When a delivery robot touches a person or a wall, its lower front must yield 5 mm and press two switches; at worst the drive pushes it with 390 N. The yearly need is 1,000. From the floor midway between the wheels (x right, front −y, mm), four sprung guide pins meet it at (±104, −228), 94 and 167 high, and switch plungers at the same x and y, 130 high. It carries charging bars 35 × 6 at 95 and 126 high, seated at y = −247 with screws at x = ±24; sonar pairs at (±142.5, −212), 115 high, with 10 mm eyes 25 apart and screws 15 above and below; and two corner panels with 8 mm bosses at x = ±78, 105 high, and x = ±200, 125 high. A camera looks out 169.5 high through a 93.4 × 19.4 bezel. A fixed trim lies above, from 180 high and 184 across the nose, and fixed side covers begin at y = −65 with inner faces at x = ±252. The floor needs 35 mm clearance.

The skirt has to be light, tough and full of seats, which suits a moulding: ABS, 3 mm thick. I colour it black right through and leave it unpainted, so scuffs do not expose another colour.

The pins and plungers bear on 8 mm bosses. Two level ribs, at 84 and 146 mm, reach about 40 mm past the pins on both sides and stiffen the nose between them. The drive's worst push sets their depth: 390 N midway between pins 208 mm apart bends the nose with 390 × 208 / 4 = 20,300 N mm. With ribs only 13 mm deep there, skin and ribs would have a section modulus of about 230 mm³, so the ribs' rear edges would see about 90 MPa, and ABS yields at about 40. Both ribs therefore run back to y = −230, which makes them 25 to 26 mm deep at the nose; with about 730 mm³ the stress is about 28 MPa. Their draft makes them 1.9 mm thick at the 3 mm skin, so a faint sink line may show across the nose.

Its top edge stays 1 mm under the trim and steps up with it over the nose. The ends reach back to y = −57, inside the side covers, so they overlap by 8 mm at rest and slide further in when pushed. The lower edge is 40 mm above the floor.

The charging bars pass through slots with 0.4 mm all round. The corner panels' bosses enter wells, and their screws come from behind.

The part in build123d (millimetres):

```python
"""Front skirt."""

import math
from functools import cache
from build123d import *

WALL = 3  # all moulded covers
DRAFT = math.tan(math.radians(1))
LEAN = math.tan(math.radians(1.5))  # the flanks lean in from the side seams
BASE = [(10, 0, 241, 249, 249, 2.7, 2.7, 0), (55, 0, 249, 256, 256, 2.7, 2.7, 0), (110, 0, 252, 259, 259, 2.7, 2.7, 0), (165, 0, 253, 259, 259, 2.7, 2.7, 0), (220, 0, 253, 259, 259, 2.7, 2.7, 0)]
BUMPER_END, BUMPER_GAP = -57, 1  # the front skirt is the bumper: its ends slide inside the cheeks, and its top under the band
CLEARANCE = 40  # under the skirt
BAND_Z = 180
BAND_STEP = 4
BAND_STEP_X = (52, 64)
RIB_T = 1.4
PANEL_SCREWS = [(78, 105), (200, 125)]
SONAR_X, SONAR_Z, SONAR_PITCH, SONAR_D, SONAR_Y = 142.5, 115, 25, 10, -212
SONAR_SCREW = 15  # above and below
EYE_Z, EYE_W, EYE_H, EYE_Y = 169.5, 94, 20, -254.5  # window of the lower depth camera, and the floor of its recess
EYE_SLOT = (86, 13, 3)
FACET, FACET_Z, FACET_DEPTH = (46, 60), 156, 1  # the sunk field round the window: half widths at its foot and at the band
CONTACT_Z = (95, 126)
CONTACT_W = 35
CONTACT_T = 6
CONTACT_Y = (-261, -247, -241)
CONTACT_SCREW_X = 24
PILOT, PILOT_SMALL, BOSS_D = 3.3, 2.3, 8  # for tapping screws 4.2 and 2.9
CLEAR = {3: 3.4, 4: 4.5, 5: 5.5, 6: 6.6, 8: 8.4, 10: 10.5}
BUMPER_X = 104
BUMPER_Y = -228
BUMPER_Z = (94, 167)
BUMPER_SWITCH_Z = 130
BUMPER_RIBS, BUMPER_RIB_Y = (84, 146), -230  # they carry the drive's full push on the nose to the pins; y: their rear edges


def both(spots):
    """The given spots on the right, and their mirror images."""
    return [(side * x, *rest) for x, *rest in spots for side in (-1, 1)]


def section(z, tilt, half, front, rear, n_front, n_rear, facing=0, inset=0.0):
    """One closed outline round the robot, drawn in by inset."""
    inward, down = inset * math.cos(math.radians(facing)), inset * math.sin(math.radians(facing))
    slope, edges = math.tan(math.radians(tilt)), []
    for depth, n in ((inward - front, n_front), (rear - inward, n_rear)):
        points = []
        for k in range(17):
            c, s = math.cos(k * math.pi / 16), abs(math.sin(k * math.pi / 16))
            r = (abs(c) ** n + s**n) ** (-1 / n)
            y = depth * r * s
            points.append((r * c * (half - inward - LEAN * abs(y)), y, z - down + slope * y))
        step = depth * math.pi / 16
        ways = [(-LEAN * abs(step), way * step, way * step * slope) for way in (1, -1)]
        edges.append(Edge.make_spline(points, ways, parameters=list(range(17)), scale=False))
    return Wire(edges)


@cache
def base_skin(inset=0.0):
    return Solid.make_loft([section(*row, inset=inset) for row in BASE])


def slab(x=(-400, 400), y=(-400, 400), z=(0, 1000)):
    return Solid.make_box(x[1] - x[0], y[1] - y[0], z[1] - z[0], Plane((x[0], y[0], z[0])))


def front_of(skin, x, z):
    """The y of a skin's front at x, z."""
    return min(point.Y for point, _ in skin.find_intersection_points(Axis((x, -400, z), (0, 1, 0))))


def peg(end, way, d, length=90, taper=DRAFT):
    """A drafted round: d across at its end, and widening along way."""
    return Solid.make_cone(d / 2, d / 2 + taper * length, length, Plane(end, z_dir=way))


def bore(mouth, way, d, depth):
    """A cored hole, d across at half its depth."""
    return peg(Vector(mouth) + Vector(way) * depth, -Vector(way), d - depth * DRAFT / 2, depth + 0.5, DRAFT / 2)


def pilot(end, skin, d=PILOT):
    """The pilot hole of a boss that ends at end, cored forward to the given skin."""
    x, y, z = end
    return bore(end, FRONT, d, round(y - front_of(skin, x + math.copysign(d / 2, x), z)))


def loop(points):
    return Wire([Edge.make_spline(points, periodic=True, parameters=list(range(len(points) + 1)))])


def funnel(rings, close=loop):
    """A solid with straight flanks through rings of points; the first and the last are plane."""
    return Solid.make_loft([close(ring) for ring in rings], ruled=True)


def rib(z, plan):
    """A level rib on the points of plan, drafted along y from the first."""
    return funnel([[(x, y, z + way * (RIB_T + abs(y - plan[0][1]) * DRAFT * 1.1) / 2) for x, y in plan] for way in (-1, 1)], Wire.make_polygon)


def pocket(plane, width, height, corner, depth):
    """A drafted pocket with round corners, from its floor on the plane outward."""
    grow = depth * DRAFT
    wires = []
    for offset, more in ((0, 0), (depth, grow)):
        with BuildSketch(plane.offset(offset)) as outline:
            RectangleRounded(width + 2 * more, height + 2 * more, corner + more)
        wires.append(outline.sketch.face().outer_wire())
    return Solid.make_loft(wires, ruled=True)


def facing_front(x, y, z):
    return Plane((x, y, z), x_dir=(1, 0, 0), z_dir=(0, -1, 0))


def facing_rear(x, y, z):
    return Plane((x, y, z), x_dir=(-1, 0, 0), z_dir=(0, 1, 0))


FRONT = (0, -1, 0)


def wells(ends, way, share, d=10.5, wall=2.5):
    """Screw wells whose floors bear at ends: their hollows (share 0) up to their outsides (share 1)."""
    return [peg(Vector(end) + Vector(way) * wall * (1 - share), way, d + 2 * wall * share) for end in ends]


def band_line(z, side):
    """What lies above (side 1) or below (side -1) an edge of the band, which steps up over the nose."""
    near, far = BAND_STEP_X
    with BuildPart() as zone:
        with BuildSketch(Plane.XZ):
            edge = [(-300, z), (-far, z), (-near, z + BAND_STEP), (near, z + BAND_STEP), (far, z), (300, z)]
            Polygon(*[*edge, (300, z + side * 250), (-300, z + side * 250)][::side], align=None)
        extrude(amount=300)
    return zone.part


@cache
def panel_seats():
    return [(x, front_of(base_skin(), x, z) + (10 if x < 150 else 17), z) for x, z in PANEL_SCREWS]


def facet(share):
    """The sunk field round the lower camera's window."""
    low, high = FACET_Z - 2.5 * share, BAND_Z + BAND_STEP
    with BuildPart() as field:
        with BuildSketch(Plane.XZ.offset(230)):
            right = [(FACET[0] + 2 * share, low), (FACET[1] + 3 * share, high), (FACET[1] + 3 * share, high + 5)]
            Polygon(*right, *[(-x, z) for x, z in right[::-1]], align=None)
        extrude(amount=40)
    return field.part - base_skin(FACET_DEPTH + WALL * share)


def front_skirt_form(share):
    eye = pocket(facing_front(0, EYE_Y + 2.5 * share, EYE_Z), EYE_W + 5 * share, EYE_H + 5 * share, 6 + 2.5 * share, 20)
    return (base_skin(WALL * share) - facet(share)).cut(eye, *wells([(x, y + 2.5, z) for x, y, z in both(panel_seats())], FRONT, share, BOSS_D + 0.6))


def sonar_holes(d):
    return [Solid.make_cylinder(d / 2, 60, facing_front(side * SONAR_X + dx, SONAR_Y, SONAR_Z)) for side in (-1, 1) for dx in (-SONAR_PITCH / 2, SONAR_PITCH / 2)]


SONAR_SEATS = both([(SONAR_X, SONAR_Y, SONAR_Z + dz) for dz in (-SONAR_SCREW, SONAR_SCREW)])
CONTACT_SEATS = both([(CONTACT_SCREW_X, CONTACT_Y[1], z) for z in CONTACT_Z])
PIN_SEATS = both([(BUMPER_X, BUMPER_Y, z) for z in BUMPER_Z])
PLUNGER_SEATS = both([(BUMPER_X, BUMPER_Y, BUMPER_SWITCH_Z)])

frame = PIN_SEATS + PLUNGER_SEATS
bosses = [peg(end, FRONT, BOSS_D) for end in frame] + [peg(end, FRONT, 6) for end in SONAR_SEATS + CONTACT_SEATS]
ribs = [rib(z, [(-150, BUMPER_RIB_Y), (150, BUMPER_RIB_Y), (150, -270), (-150, -270)]) for z in BUMPER_RIBS]
with BuildPart() as skirt:
    add(front_skirt_form(0) & slab(y=(-300, BUMPER_END), z=(CLEARANCE, 300)))
    add(band_line(BAND_Z - BUMPER_GAP, 1), mode=Mode.SUBTRACT)
    add(front_skirt_form(1).cut(*bosses, *ribs), mode=Mode.SUBTRACT)
    with BuildSketch(facing_front(0, CONTACT_Y[1], 0)):
        with Locations((0, EYE_Z)):
            RectangleRounded(*EYE_SLOT)
        with Locations(*[(0, z) for z in CONTACT_Z]):
            RectangleRounded(CONTACT_W + 0.8, CONTACT_T + 0.8, 0.8)
    extrude(amount=20, mode=Mode.SUBTRACT)
    add(sonar_holes(SONAR_D + 2), mode=Mode.SUBTRACT)
    add([pilot(end, base_skin(2)) for end in frame], mode=Mode.SUBTRACT)
    add([pilot(end, base_skin(2), PILOT_SMALL) for end in SONAR_SEATS + CONTACT_SEATS], mode=Mode.SUBTRACT)
    add([Solid.make_cylinder(CLEAR[4] / 2, 5, facing_rear(x, y - 1, z)) for x, y, z in both(panel_seats())], mode=Mode.SUBTRACT)

result = skirt.part
```
